Job: carry a small brushed motor's torque into a crown gear, at 9,600 rpm and a 3:1 reduction.

Measured from the motor's front face along its shaft:
- The shaft is 2 mm, knurled at its end, and stops at 9.5 mm.
- The crown gear is nylon with 24 teeth. Its axis crosses the shaft's at right angles, 14.75 mm from the face, and its teeth lie between 7.25 and 8.45 mm.
- A second set of teeth on the crown gear blocks the space beyond 11.8 mm.
- The motor goes into its gearbox with the pinion already on, through a round seat of 6.05 mm.
- Stall torque is 6.1 mN·m, and the pinion must not slip or split.
- It must go on to the same depth every time, without a gauge.
- Greased, indoors; 80,000 a year.

A 3:1 step into 24 teeth asks for 8. The size comes from the seat: everything must pass through 6.05 mm. I use module 0.55 with an outward shift of 0.4, and end the teeth at a diameter of 5.8 mm. The part is moulded in acetal, which pairs well with the nylon crown.

Between the tooth roots and the shaft only 0.6 mm of plastic is left, and the press stretches it. The bore is therefore just 0.02 mm under the shaft, 1% of strain, and the knurl helps it grip. An open ring would have to be gated from one side, and would then have a weld line where the melt meets. I close the outer end with 0.8 mm of plastic and gate it in the middle, so the ring fills evenly.

The closed end is also the depth stop. The bore is 4.5 mm deep, so the pinion reaches from 5 to 10.3 mm. That covers the crown's teeth with about 2 mm to spare on each side.

The part in FreeCAD (millimetres):

```python
"""Motor pinion. Z = 0 is its open end, 5 mm from the motor's front face; +Z points away from the motor."""

import math
import FreeCAD as App
import Part
from FreeCAD import Vector

PRESS = 0.02  # steel of 2 mm in plastic: 1% of strain, a hoop stress under 25 MPa
LEAD_IN = 0.3
PRESSURE_ANGLE = 20
THINNING = 0.05
ROOT_ROUND = 0.35  # in modules


class Gear:
    def __init__(self, teeth, module, shift, tip, root, foot):
        self.teeth = teeth
        self.module = module
        self.shift = shift  # profile shift
        self.tip, self.root = tip, root  # tip and root radius
        self.foot = foot  # a tooth's width at the root


MOTOR_PINION = Gear(8, 0.55, 0.4, 2.9, 1.6, 0.6)
PINION_BORE, PINION_END = 4.5, 0.8  # on the knurled end of the motor's shaft, which stops on the pinion's closed end
MOTOR_SHAFT = 2


def bore(d, z0, z1):
    """A straight bore from z0 to z1, with a lead-in at its mouth."""
    way = math.copysign(1, z1 - z0)
    axis = Vector(0, 0, way)
    mouth = Part.makeCone((d + LEAD_IN) / 2, d / 2, LEAD_IN, Vector(0, 0, z0), axis)
    hole = Part.makeCylinder(d / 2, abs(z1 - z0) - LEAD_IN, Vector(0, 0, z0 + way * LEAD_IN), axis)
    return mouth.fuse(hole)


def base_radius(gear):
    return gear.module * gear.teeth / 2 * math.cos(math.radians(PRESSURE_ANGLE))


def half_tooth(gear, r):
    """Half the angle that an involute tooth fills at radius r."""
    alpha, beta = math.radians(PRESSURE_ANGLE), math.acos(base_radius(gear) / r)
    thickness = gear.module * (math.pi / 2 + 2 * gear.shift * math.tan(alpha)) - THINNING
    return thickness / (gear.module * gear.teeth) + math.tan(alpha) - alpha - math.tan(beta) + beta


def corner_round(before, corner, after, radius):
    """The start, middle and end of the arc that rounds a corner between two straight lines."""
    u = (before - corner).normalize()
    v = (after - corner).normalize()
    half = u.getAngle(v) / 2
    inward = (u + v).normalize()
    setback = radius / math.tan(half)
    middle = corner + inward * (radius / math.sin(half) - radius)
    return corner + u * setback, middle, corner + v * setback


def gear_outline(gear):
    """A spur gear with one tooth on +X: involute from the base circle out, straight below it, and rounded into the root."""
    base, foot, pitch = base_radius(gear), gear.foot / (2 * gear.root), 2 * math.pi / gear.teeth

    def at(r, angle):
        return Vector(r * math.cos(angle), r * math.sin(angle), 0)

    radii = (base, (base + gear.tip) / 2, gear.tip)
    rising = [at(r, -half_tooth(gear, r)) for r in radii]
    falling = [at(r, half_tooth(gear, r)) for r in reversed(radii)]

    gap = [falling[-1], at(gear.root, foot), at(gear.root, pitch - foot), at(base, pitch - half_tooth(gear, base))]
    round1 = corner_round(gap[0], gap[1], gap[2], ROOT_ROUND * gear.module)
    round2 = corner_round(gap[1], gap[2], gap[3], ROOT_ROUND * gear.module)

    tooth = [
        Part.Arc(*rising).toShape(),
        Part.LineSegment(rising[-1], falling[0]).toShape(),
        Part.Arc(*falling).toShape(),
        Part.LineSegment(gap[0], round1[0]).toShape(),
        Part.Arc(*round1).toShape(),
        Part.LineSegment(round1[-1], round2[0]).toShape(),
        Part.Arc(*round2).toShape(),
        Part.LineSegment(round2[-1], gap[3]).toShape(),
    ]
    edges = [edge.rotated(Vector(0, 0, 0), Vector(0, 0, 1), k * 360 / gear.teeth) for k in range(gear.teeth) for edge in tooth]
    return Part.Face(Part.Wire(edges))


outline = gear_outline(MOTOR_PINION)
pinion = outline.extrude(Vector(0, 0, PINION_BORE + PINION_END))
pinion = pinion.cut(bore(MOTOR_SHAFT - PRESS, 0, PINION_BORE))

result = pinion
Part.show(result)
```
